- First stage of a two-stage telescopic barrel in a toy robot's head. A child pulls it out; it must not fall out or slide by itself.
- Datum: its rear stop in the head, y 0, and the barrel's centre line; y runs outward.
- The head's opening is 9.4 mm wide and 10.2 mm high, from y 13 to 18. Its inner edge is the outer stop. At least 10 mm of travel is wanted.
- Two fixed rails, 1.2 mm high, stand at half height on either side, with running faces 10.1 mm apart, y 0.1 to 13.
- The second stage slides inside: 5.2 mm wide, 6 mm high, with a rear flange 6.2 x 7 mm and 1.2 mm thick. A sprung pip below it needs a flat track 3.55 mm from the centre line.
- About 1 N should move this stage.
- 200,000 a year, dry.

A close sliding fit alone would be loose in one kit and stuck in the next, so I get the drag from springs. Slits free a tongue in each side wall, 3 mm wide, 6.2 mm long and 1.2 mm thick. The rails press each one in by 0.15 mm. A bent tongue bears on the rail with its flange's front edge, 1 mm from the free end, so the lever is 5.2 mm. In ABS that takes 2200 MPa x 3 x 1.2³ / (4 x 5.2³) x 0.15 = 3.0 N, and two tongues at a friction of 0.3 drag with 1.8 N. That is nearly twice the 1 N wanted. Before the mould is made, the slits must be lengthened from 6.2 to 7.2 mm: the lever is then 6.2 mm, each tongue takes 1.8 N and the drag is 1.1 N. The last 1 mm of the slits will show when the barrel is pulled right out.

The tube is 9.2 x 10 mm outside at its rear end, which is 0.1 mm clear of the opening all round. It narrows toward the front with 0.6° of draft, so when pushed in it is 0.24 to 0.29 mm clear. A flange, 0.6 mm proud and 1.2 mm thick, catches on the opening's edge after 11.8 mm of travel.

Inside, the bore is wide enough for the second stage's flange, with a flat track above and below. It narrows over the last 2.4 mm to 5.4 x 6.2 mm, which guides that stage and stops its flange. Everything is cored along y, so the mould needs no slides. The front end is cut at a rake.

CAD program (CadQuery, mm):

```python
"""Outer barrel. Slits free a tongue in each side, whose piece of flange drags on the head's rail, with 1.8 N in all. Inside are two tracks for the inner barrel, the second stage.
The rear stop, the brief's y 0, is at y -7 here, and the centre line is at x 0, z 1."""

import cadquery as cq

RIB_DRAFT = 0.6
SLIT = 1.0
BARREL_Z, BARREL_Y, BARREL_FLANGE = 1, -7, 1.2
OUTER_BARREL, INNER_BARREL, BARREL_RAKE = (9.2, 10, 20.5), (5.2, 6, 24), 1.2  # wide, high, long; the outer one's end leans
BARREL_NECK = 2.4
BARREL_PLAY = 0.1
OUTER_FLANGE = 0.6
INNER_FLANGE = 0.5
TRACK_W = 1.2
OUTER_TONGUE = (3, 6.2, 0.15)


def across(at):
    """The workplane square to the barrel's centre line, facing forward, with its x up."""
    return cq.Workplane("ZX", origin=(0, at, BARREL_Z))


def barrel_section(size, grow=0):
    return cq.Sketch().rect(size[1] + 2 * grow, size[0] + 2 * grow).vertices().fillet(0.8 + grow)


end, long = BARREL_Y + OUTER_BARREL[2], OUTER_TONGUE[1]
top, bottom, track = BARREL_Z + OUTER_BARREL[1] / 2, BARREL_Z - OUTER_BARREL[1] / 2, INNER_BARREL[1] / 2 + INNER_FLANGE + 0.05

body = across(BARREL_Y).placeSketch(barrel_section(OUTER_BARREL)).extrude(end + BARREL_RAKE - BARREL_Y, taper=RIB_DRAFT)
rake = (
    cq.Workplane("YZ")
    .polyline([(end, top), (end + BARREL_RAKE, bottom), (end + 2, bottom), (end + 2, top)])
    .close()
    .extrude(OUTER_BARREL[0], both=True)
)
flange = (
    across(BARREL_Y)
    .placeSketch(barrel_section(OUTER_BARREL, OUTER_FLANGE))
    .extrude(BARREL_FLANGE)
    .faces(">Y")
    .chamfer(0.2)
)

tracks = (
    across(BARREL_Y)
    .pushPoints([(side * (track + OUTER_BARREL[1]) / 2, 0) for side in (1, -1)])
    .rect(OUTER_BARREL[1] - track, TRACK_W)
    .extrude(OUTER_BARREL[2])
)
bore = (
    across(BARREL_Y)
    .placeSketch(barrel_section(INNER_BARREL, 0.8))
    .extrude(end - BARREL_NECK - BARREL_Y, taper=RIB_DRAFT)
    .cut(tracks)
)
neck = (
    across(end - BARREL_NECK)
    .placeSketch(barrel_section(INNER_BARREL, BARREL_PLAY))
    .extrude(BARREL_NECK + BARREL_RAKE)
)

# the slits above and below the outer barrel's tongues
slits = (
    across(BARREL_Y)
    .pushPoints([(side * (OUTER_TONGUE[0] + SLIT) / 2, 0) for side in (1, -1)])
    .rect(SLIT, 2 * OUTER_BARREL[0])
    .extrude(long, taper=RIB_DRAFT)
)

result = body.cut(rake).union(flange).cut(bore).cut(neck).cut(slits)
```
